This is the upright on the free side of a dresser's left cupboard door, 388 mm high. Datums: the door's free edge, its mid-height and its back.

Top and bottom rails meet the stile 60 mm from the free edge. Their tenons are 6 mm thick, 25.5 mm wide and 10 mm long, start 6 mm from the back and 24 mm from the door's ends. A 6 mm plywood panel lies in the same plane and also reaches 10 mm past the rails' shoulder line. The rails' shoulders are coped for a 30 degree bevel on the front 6 mm.

Shut, the door laps 7 mm over the case at its free edge, top and bottom. The case's face lies 12 mm behind the door's, which is 18 mm from the datum. A bought knob has a 29 mm foot and an M4 thread 15 mm deep. A catch screw, 3.5 × 13 mm, goes in from the back, 44 mm from the free edge and 165 mm below mid-height. The catch releases at 10 to 25 N. We make 1,000 a year.

Short tenons and small screws need firm wood, so the stile is maple, 60 × 18 mm. It is sawn, grooved on its edge and routed on both faces.

One groove, 6.2 mm wide and 10.5 mm deep, takes both tenons and panel. It stops 18 mm short of each end, so the joint does not show. The inner edge has the 30 degree bevel that the rails are coped to.

At the back, a rebate 12 mm wide and 6 mm deep runs round the free edge and both ends. The lip lands on the case, and the part behind it enters the opening with 5 mm to spare. The face has a 13 × 4 mm bevel and a 1.5 mm step.

The 5 mm knob hole is 34 mm in, where the 29 mm foot stands wholly on the flat. An M4 × 30 screw leaves 12 mm of thread. The catch's 2.5 mm pilot clears the groove by 4 mm.

The part in FreeCAD (millimetres):

```python
"""Left knob stile. The origin is the middle of the door's back; the free edge is at x = 188.5, y points up and z to the face."""

import math

import FreeCAD as App
import Part
from FreeCAD import Vector

WIDTH = 1670
FIT = 0.2  # a housing is so much wider than its board; the cutter's offset is set to each batch of sheet
ROOM = 0.5  # and so much deeper
OVERHANG = 25
POST_W = 62
POST_X = WIDTH / 2 - OVERHANG - POST_W  # inner faces of the posts
CUPBOARD_Z = 448
UPPER_Z = 840
RAIL_T = 18
THIN_PLY = 6
PARTITION_X = 366
PILOT = 2.5
FITTING_SCREW = 13
FRONT_T, GAP, POST_GAP = 18, 4, 3
LIP = 12
LIP_DEEP = 6
BEVEL_W, BEVEL_H, STEP = 13, 4, 1.5
OVERLAP = (RAIL_T - GAP) / 2  # of a front on its rail
KNOB_HOLE = 5
DOOR_W, DOOR_H = POST_X - POST_GAP - PARTITION_X - GAP / 2, UPPER_Z - CUPBOARD_Z - GAP
DOOR_Z = CUPBOARD_Z - OVERLAP + DOOR_H / 2
FRAME_W, DOOR_KNOB_IN, STICK_ANGLE = 60, 34, 30
PANEL_Z, GROOVE, HAUNCH, HAUNCH_R = 6, 10, 24, 3
STICK = (FRONT_T - PANEL_Z - THIN_PLY) * math.tan(math.radians(STICK_ANGLE))
LIGHT_W = DOOR_W - 2 * FRAME_W
CATCH_EAR = 16
CATCH_SCREW_Z = 22
CATCH_Y = DOOR_Z - CUPBOARD_Z - CATCH_SCREW_Z  # its screws, from the door's middle


def lipped_edge(edge):
    """The outline of a front's edge, from its back to its face: rebate, bevel and step."""
    return [
        (edge - LIP, 0),
        (edge - LIP, LIP_DEEP),
        (edge, LIP_DEEP),
        (edge, FRONT_T - STEP - BEVEL_H),
        (edge - BEVEL_W, FRONT_T - STEP),
        (edge - BEVEL_W, FRONT_T),
    ]


down = -1

# the stile's section, along the door's height
section = (
    [(LIGHT_W / 2, 0)]
    + lipped_edge(DOOR_W / 2)
    + [(LIGHT_W / 2 + STICK, FRONT_T), (LIGHT_W / 2, PANEL_Z + THIN_PLY)]
)
outline = Part.makePolygon([Vector(x, -DOOR_H / 2, z) for x, z in section + section[:1]])
stile = Part.Face(outline).extrude(Vector(0, DOOR_H, 0))

# the same edge at the top and bottom of the door
end = lipped_edge(DOOR_H / 2)
section = end + [(-y, z) for y, z in reversed(end)]
outline = Part.makePolygon([Vector(0, y, z) for y, z in section + section[:1]])
ends = Part.Face(outline).extrude(Vector(DOOR_W, 0, 0))
stile = stile.common(ends)

# panel groove
x, z = LIGHT_W / 2, PANEL_Z + THIN_PLY / 2
r = (THIN_PLY + FIT) / 2
y = DOOR_H / 2 - (HAUNCH - HAUNCH_R) + THIN_PLY / 2 + FIT / 2 - r  # centres of the round ends
slot = [
    Part.LineSegment(Vector(x, -y, z - r), Vector(x, y, z - r)),
    Part.Arc(Vector(x, y, z - r), Vector(x, y + r, z), Vector(x, y, z + r)),
    Part.LineSegment(Vector(x, y, z + r), Vector(x, -y, z + r)),
    Part.Arc(Vector(x, -y, z + r), Vector(x, -y - r, z), Vector(x, -y, z - r)),
]
outline = Part.Wire([curve.toShape() for curve in slot])
groove = Part.Face(outline).extrude(Vector(GROOVE + ROOM, 0, 0))
stile = stile.cut(groove)

# knob hole and catch screw, from the back
knob_hole = Part.makeCylinder(KNOB_HOLE / 2, FRONT_T, Vector(DOOR_W / 2 - DOOR_KNOB_IN, 0, 0))
catch_pilot = Part.makeCylinder(
    PILOT / 2, FITTING_SCREW, Vector(LIGHT_W / 2 + CATCH_EAR, down * CATCH_Y, 0)
)

result = stile.cut(knob_hole).cut(catch_pilot)
Part.show(result)
```
